- Closes the outer side of a robotic mower's drive wheel and hides its screws. It must come off by hand tool for service and stay on over rough ground.
- Datum: wheel axis, and the rim's outer end as z = 0, outward positive.
- Rim end: a ring from radius 103.8 to 106.5. The tread stands 3 mm further out, with a bore of radius 106.5.
- Wheel web: z = -15 to -18, with five slots at 36° + 72° steps. Each spans radius 55.1 to 60.1 and is 9 mm wide.
- Screw heads under the cap reach z = -11.7.
- A pale star-shaped trim is welded on outside. It has five 2.75 mm pins at radius 96, at 0° + 72° steps, and covers radius 48 to 68 in line with the slots.
- Sun, mud and hosing. 60,000 a year.

The wheel already offers five slots, so five moulded hooks hold the cap without screws. ASA stands the sun in its own colour.

Each hook is 8 mm wide, about 2 mm thick and reaches 18 mm down to the back of the web, where its barb catches by 0.6 mm. Bending that far strains the root by 1.5 × 2.3 × 0.6 / 18.6² = 0.6%, which ASA bears repeatedly. The barb leads in at 30° and lets go over a steeper ramp of about 50°, so the cap snaps on easily and lets go when it is prised. No tool would get under a plain disc: it lies flat on the rim, 0.8 mm below the tread's edge, with a gap of only 0.4 mm round it. So the disc's edge has a notch for a screwdriver, 12 mm wide and cut in to radius 101, in line with one of the trim's pins; that leaves 2.8 mm open inside the rim.

Over each hook is a window through which the mould's cavity forms the catch, so no slide is needed. The trim covers these windows. Five 3 mm holes take its pins.

The disc is 2.2 mm thick, with a radius of 106.1 to clear the tread. Recessed fields keep that wall: the underside of the deepest lies at z = -5, well clear of the screw heads. Raised chevrons decorate the fields between the arms.

The part in build123d (millimetres):

```python
"""Wheel cap. Here the rim's outer end lies at z = 37, not at 0; z runs outward."""

import math
from build123d import *

PANEL = 2.2
DRAFT = 1
WINDOW_DRAFT = 5
RIM_R = 106.5
STAR_ARMS = 5
CAP_Z, WEB_Z = 37, 19
HOOK_R, HOOK_W, BARB = 60, 8, 0.7
TRIM_PEG_R, TRIM_PEG_D = 96, 3
NOTCH_R, NOTCH_W = 101, 12
SECTION_Y = Plane.XZ


def lean(height, draft=DRAFT):
    return abs(height) * math.tan(math.radians(draft))


def oblong(size, radius, at=(0, 0)):
    return [(at[0] + a * size[0] / 2, at[1] + b * size[1] / 2, radius) for a, b in ((1, -1), (1, 1), (-1, 1), (-1, -1))]


def ring_of(radius, count, start=0):
    return [(radius * math.cos(a), radius * math.sin(a)) for a in (math.radians(start + 360 * k / count) for k in range(count))]


def outline(corners, inset=0.0, z=0.0):
    """A flat face with the corners (x, y, radius), moved in by inset."""
    points = [Vector(x, y, z) for x, y, _ in corners]
    hand = math.copysign(1, sum(a.cross(b).Z for a, b in zip(points, points[1:] + points[:1])))
    bends = []
    for k, (point, (_, _, radius)) in enumerate(zip(points, corners)):
        come, go = (point - points[k - 1]).normalized(), (points[(k + 1) % len(points)] - point).normalized()
        n1, n2 = (Vector(-way.Y, way.X) * hand for way in (come, go))
        mitre, convex = (n1 + n2) / (1 + n1.dot(n2)), math.copysign(1, come.cross(go).Z * hand)
        radius = max(radius - convex * inset, 0.5) * convex if radius else 0
        centre = point + mitre * (inset + radius)
        bends.append([centre - n * radius for n in (n1, mitre.normalized(), n2)])
    edges = []
    for before, bend in zip(bends[-1:] + bends, bends):
        edges.append(Edge.make_line(before[2], bend[0]))
        if (bend[2] - bend[0]).length > 1e-6:
            edges.append(Edge.make_three_point_arc(*bend))
    return Face(Wire(edges))


def drafted(corners, *levels):
    """A solid with that outline through the levels (z, inset)."""
    return Solid.make_loft([outline(corners, inset, z).outer_wire() for z, inset in levels], ruled=True)


def prism(corners, start, end, plane=Plane.XY, inset=0.0):
    return Solid.extrude(plane * outline(corners, inset, start), plane.z_dir * (end - start))


def sharp(points):
    return [(a, b, 0) for a, b in points]


def posts(points, d, start, end, draft=DRAFT, mode=Mode.ADD):
    """Round posts that are d across at start and widen by the draft toward end; a point with a third number starts that much higher."""
    solids = []
    for x, y, *rise in points:
        foot = Plane((x, y, start + sum(rise)), z_dir=(0, 0, end - start))
        solids.append(Solid.make_cone(d / 2, d / 2 + lean(end - start, draft), abs(end - start), foot) if draft else Solid.make_cylinder(d / 2, abs(end - start), foot))
    add(solids, mode=mode)


def holes(points, d, start, end):
    posts(points, d, start, end, 0, Mode.SUBTRACT)


def round_about(solid, count, start=0):
    return [Rot(0, 0, start + 360 * k / count) * solid for k in range(count)]


def turned(profile, mode=Mode.ADD):
    """A body of revolution about z from its profile (radius, z)."""
    revolve(SECTION_Y * outline([(*p, 0)[:3] for p in profile]), Axis.Z, mode=mode)


VALLEY = 180 / STAR_ARMS

top = CAP_Z + PANEL
pocket, dell = [(50, -13.5, 3), (89, -11.5, 7), (89, 11.5, 7), (50, 13.5, 3)], [(71.5, -12, 4), (97, -31, 3), (102, 0, 60), (97, 31, 3), (71.5, 12, 4)]
pockets = lambda levels: round_about(drafted(pocket, *levels), STAR_ARMS)[1:]  # one arm is left flush
chevron = lambda r, w: drafted(sharp([(r, -w), (96, -w - 0.72 * (96 - r)), (96, 4 - w - 0.72 * (96 - r)), (r + 3.2, 1.6 - w), (r + 3.2, w - 1.6), (96, w - 4 + 0.72 * (96 - r)), (96, w + 0.72 * (96 - r)), (r, w)]), (top - 4, 0), (top - 1.2, 0.6))
# a hook leads in at 30 degrees, and lets go over a ramp of 50 when the cap is prised off
levels = ((WEB_Z - 3.2, 1.9, -0.8, -0.1), (WEB_Z - 0.6, 1.98, BARB, -0.02), (WEB_Z, 2, 0, 0), (CAP_Z + 1, 2.5, -0.2, lean(CAP_Z + 1 - WEB_Z, WINDOW_DRAFT)))
hook = Solid.make_loft([outline(oblong((back + out, HOOK_W + 2 * wider), 0, (HOOK_R + (out - back) / 2, 0)), z=z).outer_wire() for z, back, out, wider in levels], ruled=True)
with BuildPart() as cap:
    turned([(0, CAP_Z), (RIM_R - 0.4, CAP_Z), (RIM_R - 0.4, top), (40, top), (38.5, top + 1), (35.5, top + 1), (34, top), (0, top + 0.8)])
    add(pockets([(CAP_Z - 5, -0.3), (CAP_Z + 0.5, -PANEL)]) + round_about(drafted(dell, (CAP_Z - 3, -0.8), (CAP_Z + 0.5, -1.1)), STAR_ARMS, VALLEY))
    add(pockets([(top - 5, 2), (top + 1, -0.4)]) + round_about(drafted(dell, (top - 3, 1.5), (top + 1, 0.5)), STAR_ARMS, VALLEY), mode=Mode.SUBTRACT)
    add(round_about(chevron(78, 8), STAR_ARMS, VALLEY) + round_about(chevron(87, 4), STAR_ARMS, VALLEY))
    # five hooks, each under a window that the trim hides
    add(round_about(prism(oblong((3, HOOK_W + 6), 0, (HOOK_R + 1.3, 0)), CAP_Z - 1, top + 1), STAR_ARMS, VALLEY), mode=Mode.SUBTRACT)
    add(round_about(hook, STAR_ARMS, VALLEY))
    holes(ring_of(TRIM_PEG_R, STAR_ARMS), TRIM_PEG_D, CAP_Z - 1, top + 1)
    # a notch in the edge lets a screwdriver in under the disc, inside the rim
    add(prism(oblong((NOTCH_W, NOTCH_W), 2, (NOTCH_R + NOTCH_W / 2, 0)), CAP_Z - 1, top + 1), mode=Mode.SUBTRACT)

result = cap.part
```
